- Load surface of a goods lift that is folded up by hand when not in use.
- Datum: fold axis and centreline.
- It lies on three 30 mm wide steel bearers, centred 32, 127 and 202 behind the axis, tops 10 above it, edges rounded to 4.5. The bearers can take small threads.
- Two arms stand beside it, inner faces 526 apart, rising past its surface near the axis.
- A folded steel edge supports its rear, up to about 270 behind the axis.
- Load: 120 kg, at worst a quarter of it on one trolley wheel.
- A contact sensor and a transmitter are glued underneath.
- Rain, grit, scraping crates. 40 a year.

Someone lifts this plate each time the platform is folded, so I make it of aluminium: 520 × 295 × 3 mm weighs 1.2 kg, where steel would weigh 3.6.

The worst place is the front lip, which stands 44.5 ahead of the flat of the first bearer. A quarter of the load, 294 N on a strip 60 wide, bends it with 294 × 44.5 = 13 N m, or 145 MPa, about three quarters of 5052-H32's yield. A thinner sheet would bend for good: at 2 mm the same wheel gives 327 MPa.

It is laser-cut flat, countersunk and anodised. The width leaves 3 mm to each arm. The plate runs from 23 ahead of the fold axis to 272 behind it. Nine M4 screws, three to a bearer, hold it down, so a scraped plate can be changed without touching the welded frame. In plain holes even button heads would stand 2.2 proud and catch the crates that slide over them, so all nine holes are countersunk at 90° to 9 mm across, for flat-headed screws; that goes 2.25 deep into the 3 mm sheet. Flat heads take up no error between hole and thread, so I ask the frame's designer to have the bearers' M4 threads drilled after welding, through a jig with this plate's hole pattern. The flat underside gives the glued sensor and transmitter a clean seat.

The model, in CadQuery:

```python
"""Platform.

x runs across from the centreline, y to the rear, z up; the fold axis lies at y = 993, z = 171.
"""

import cadquery as cq

CLEAR = {2: 2.5, 3: 3.4, 4: 4.5, 5: 5.5, 6: 6.6, 8: 9, 10: 11, 20: 21}  # clearance holes
SHEET = 3
FINGER_GAP = 25  # ISO 13854
COLUMN_X = 340
COLUMN_WIDTH = 64
COLUMN_INNER = COLUMN_X - COLUMN_WIDTH / 2
CARRIAGE_HALF = COLUMN_INNER - FINGER_GAP
CHEEK = 12
BEARER = 30
ARM = 6
ARM_PLAY = 2
LIFT_RAISED = 129
PLATFORM_LOW = 22
PLATFORM_UNDER, PLATFORM_FRONT, PLATFORM_REAR, BEARERS = PLATFORM_LOW + LIFT_RAISED, 970, 1265, (1025, 1120, 1195)
PLATFORM_TOP = PLATFORM_UNDER + BEARER + SHEET
PLATFORM_SCREWS = [(x, y) for x in (-230, 0, 230) for y in BEARERS]


def countersunk(body, size, points, level):
    """Holes for ISO 10642 heads."""
    return (
        body.copyWorkplane(cq.Workplane("XY", origin=(0, 0, level)))
        .pushPoints(points)
        .cskHole(CLEAR[size], 2 * 1.12 * size, 90)
    )


CHEEK_FACE = CARRIAGE_HALF - CHEEK
ARM_FACE = CHEEK_FACE - ARM_PLAY - ARM

half = ARM_FACE - 3
platform = (
    cq.Workplane("XY", origin=(0, PLATFORM_FRONT, PLATFORM_TOP - SHEET))
    .box(2 * half, PLATFORM_REAR - PLATFORM_FRONT, SHEET, centered=(True, False, False))
    .edges("|Z")
    .fillet(5)
)
platform = countersunk(platform, 4, PLATFORM_SCREWS, PLATFORM_TOP)  # flush, so crates slide over the heads

result = platform
```
